A plush cat's head, 90 mm wide, carries a fat, drop-shaped tail that swings freely behind it. Two equal panels make the tail, so 100,000 are needed a year. They meet in one flat seam that runs all round.

Measure along the tail from its root. A doubled webbing loop, 8 mm wide and 2.2 mm thick, enters there on the axis, and its ends are caught in the seam up to 8 mm in. About 2 g of loose fibre fills the tail. People will pull on it: 90 N along the loop must not open it. We want it about as long as the head is wide and roughly half as broad, and it should feel plump from every side.

Plump from every side means that each panel is half of a round body, not a flat cut-out. I use white plush, 3 mm with its pile, cut as one gore with a dart along its middle from each end, and shaped over half of the padding. Without the darts the gore's edge would be about 133 mm a side for a seam of 108 mm, and would pucker; with them it is about 113 mm, and the plush eases in the rest. The model shows the sewn shape, without the darts. Both halves are the same piece, turned over.

The tail is 88 mm long and 48 mm broad. Its widest point lies about 55 mm from the root, so it hangs like a drop. Across the seam it is flattened to 0.88 of its breadth, about 42 mm for the pair. In the model this also thins the plush to 2.6 mm at the middle of each panel; the cloth to cut is 3 mm all over.

The root is a closed, blunt end, about 21 mm broad at 9 mm in. The seam crosses the axis there, so the webbing enters flat between the two panels. The stitches there can go through plush, tape and plush. They carry the 90 N, and a pull test has to prove them.

The model, in FreeCAD:

```python
"""Tail panel. x runs along the tail's axis from root to tip, with the root at x = -53; the seam lies in the plane y = 0."""

import FreeCAD as App
import Part
from FreeCAD import Vector

TAIL_ROWS = [(-53, 0), (-50.5, 5.5), (-44, 10.5), (-37, 14.4), (-30, 17.6), (-20, 21), (-9, 23.3), (0, 24.1), (9.5, 23.8), (17, 22), (23, 19.2), (28, 15.3), (32.5, 9.3), (35, 0)]
TAIL_FLAT = 0.88
TAIL_T = 3


def clamped_spline(points, start, end):
    """The smooth cubic through the points, by chord length, with these exact derivatives at its ends."""
    steps = [(b - a).Length for a, b in zip(points, points[1:])]
    knots = [0.0]
    for step in steps:
        knots.append(knots[-1] + step)

    # derivatives at the points, from equal curvature on both sides of each
    slopes, factors = [start], [0.0]
    for i in range(1, len(points) - 1):
        h, k = steps[i - 1], steps[i]
        pivot = 2 * (h + k) - k * factors[-1]
        rhs = (points[i] - points[i - 1]) * (3 * k / h) + (points[i + 1] - points[i]) * (3 * h / k)
        slopes.append((rhs - slopes[-1] * k) * (1 / pivot))
        factors.append(h / pivot)
    slopes.append(end)
    for i in range(len(points) - 2, 0, -1):
        slopes[i] = slopes[i] - slopes[i + 1] * factors[i]

    poles = [points[0], points[0] + start * (steps[0] / 3)]
    for i in range(1, len(points) - 1):
        h, k = steps[i - 1], steps[i]
        a = points[i - 1] + slopes[i - 1] * (h / 3)
        b = points[i] - slopes[i] * (h / 3)
        poles.append(b + (b - a) * (k / h))
    poles += [points[-1] - end * (steps[-1] / 3), points[-1]]

    curve = Part.BSplineCurve()
    curve.buildFromPolesMultsKnots(poles, [4] + [1] * (len(points) - 2) + [4], knots, False, 3)
    return curve


def tail_line(inset):
    """Half the tail's outline about its axis x, at that depth under its fur."""
    rows = [Vector(s, 0, -r) for s, r in TAIL_ROWS]
    ways = [Vector(0, 0, -1), *((c - b).normalize() + (b - a).normalize() for a, b, c in zip(rows, rows[1:], rows[2:])), Vector(0, 0, 1)]
    points = [p + Vector(-w.z, 0, w.x).normalize() * inset for p, w in zip(rows, ways)]
    return clamped_spline(points, ways[0], ways[-1])


outer, inner = tail_line(0), tail_line(TAIL_T)
profile = Part.Wire([
    outer.toShape(),
    Part.LineSegment(outer.EndPoint, inner.EndPoint).toShape(),
    inner.toShape(),
    Part.LineSegment(inner.StartPoint, outer.StartPoint).toShape(),
])
panel = Part.Face(profile).revolve(Vector(0, 0, 0), Vector(1, 0, 0), 180).removeSplitter()

flatten = App.Matrix()
flatten.scale(1, TAIL_FLAT, 1)

result = panel.transformGeometry(flatten)
Part.show(result)
```
